Forty times a year we mount a tablet of 280 × 214 × 7 mm, corner radius 8, in a tray on a robot. We want a black frame that holds it in and hides its edge. The visible picture is 242 × 182 mm, centred, and the border round it has an 11 mm button on the left and a 5 mm camera on the right that must stay free, both half-way up and centred 9.5 mm from the tablet's edge.

The tray's recess is 290.6 × 224.6 mm, 9 mm deep, with 11 mm corners. From its centre, six 2.5 mm holes for 2.2 × 9.5 mm tapping screws come through the 3 mm floor at x = 0 and ±100, y = ±109.65 mm. A flat USB-C plug in the middle of the left edge needs room 3.8 mm out from the tablet and 16 mm wide, and its flat lead turns back into a groove in the tray's floor. The power key is on the right edge at y = +80, 3.5 mm above the floor, and is pressed with a pin. Pressing on the glass goes into the tray; your frame only keeps 0.7 kg in place when the robot is carried or tilted.

Only about 5 mm is left between tablet and tray on each side, and the screws have to live there. The frame is 290 × 224 × 9 mm and fills the recess to its rim. Its pocket, 280.6 × 214.6 × 7 mm, leaves a wall of 4.7 mm. The 1.7 mm pilot holes run in the middle of that wall, 7.5 mm deep, with 1.5 mm of nylon on each side. Screwing from behind keeps the front clean.

A lip 2 mm thick covers the tablet's edge by 2.5 mm. That holds it all round and leaves the button and camera free. The lip's inner edge is chamfered 1 mm, so fingers don't catch on it.

For the plug I cut a notch in the left wall, which leaves a skin of 1.2 mm. A 3 mm hole on the right leads to the power key. Printed PA12, painted black, is strong enough for a frame that only retains.

The model, in build123d:

```python
"""Tablet bezel. Seen from the front, +x is right and +y is up; z = 0 is its front face, and the recess's floor lies at z = -9."""

from build123d import *

X = Vector(1, 0, 0)
Z = Vector(0, 0, 1)
PILOT = {2.2: 1.7, 2.9: 2.3, 3.5: 2.7}  # for tapping screws


def grid(xs, ys, zs):
    return [Vector(x, y, z) for x in xs for y in ys for z in zs]


def pm(size, middle=0):
    return middle - size, middle + size


TABLET = (290, 224, 9)
TABLET_R = 11
TABLET_BODY, BEZEL_LIP = (280, 214, 7), 2.5  # the tablet itself, inside its black bezel


def slab(xs, ys, zs):
    return Solid.make_box(xs[1] - xs[0], ys[1] - ys[0], zs[1] - zs[0], Plane((xs[0], ys[0], zs[0])))


def rod(point, way, d, length):
    return Solid.make_cylinder(d / 2, length, Plane(point, z_dir=way))


def cut(*solids):
    add(list(solids), mode=Mode.SUBTRACT)


def drill(points, way, d, depth):
    cut(*[rod(p, way, d, depth) for p in points])


BEZEL_SCREWS = grid((-100, 0, 100), pm((TABLET[1] + TABLET_BODY[1] + 0.6) / 4), [-TABLET[2]])
TABLET_KEY = Vector(TABLET_BODY[0] / 2, 80, TABLET_BODY[2] / 2 - TABLET[2])  # its power key, pressed with a pin
TABLET_PLUG = (-TABLET_BODY[0] / 2 - 3.8, 16)  # end and width of the room for its flat USB-C plug

(w, h, t), (width, height, depth) = TABLET, TABLET_BODY
with BuildPart() as bezel:
    with BuildSketch():
        RectangleRounded(w, h, TABLET_R)
        RectangleRounded(width - 2 * BEZEL_LIP, height - 2 * BEZEL_LIP, TABLET_R - 5, mode=Mode.SUBTRACT)
    extrude(amount=-t)
    chamfer(bezel.faces().sort_by(Axis.Z)[-1].inner_wires()[0].edges(), 1)
    with BuildSketch(Plane.XY.offset(-t)):
        RectangleRounded(width + 0.6, height + 0.6, TABLET_R - 3)
    extrude(amount=depth, mode=Mode.SUBTRACT)
    cut(slab((TABLET_PLUG[0], 0), pm(TABLET_PLUG[1] / 2), (-t, depth - t)))
    drill([TABLET_KEY], X, 3, 10)
    drill(BEZEL_SCREWS, Z, PILOT[2.2], 7.5)

result = bezel.part
```
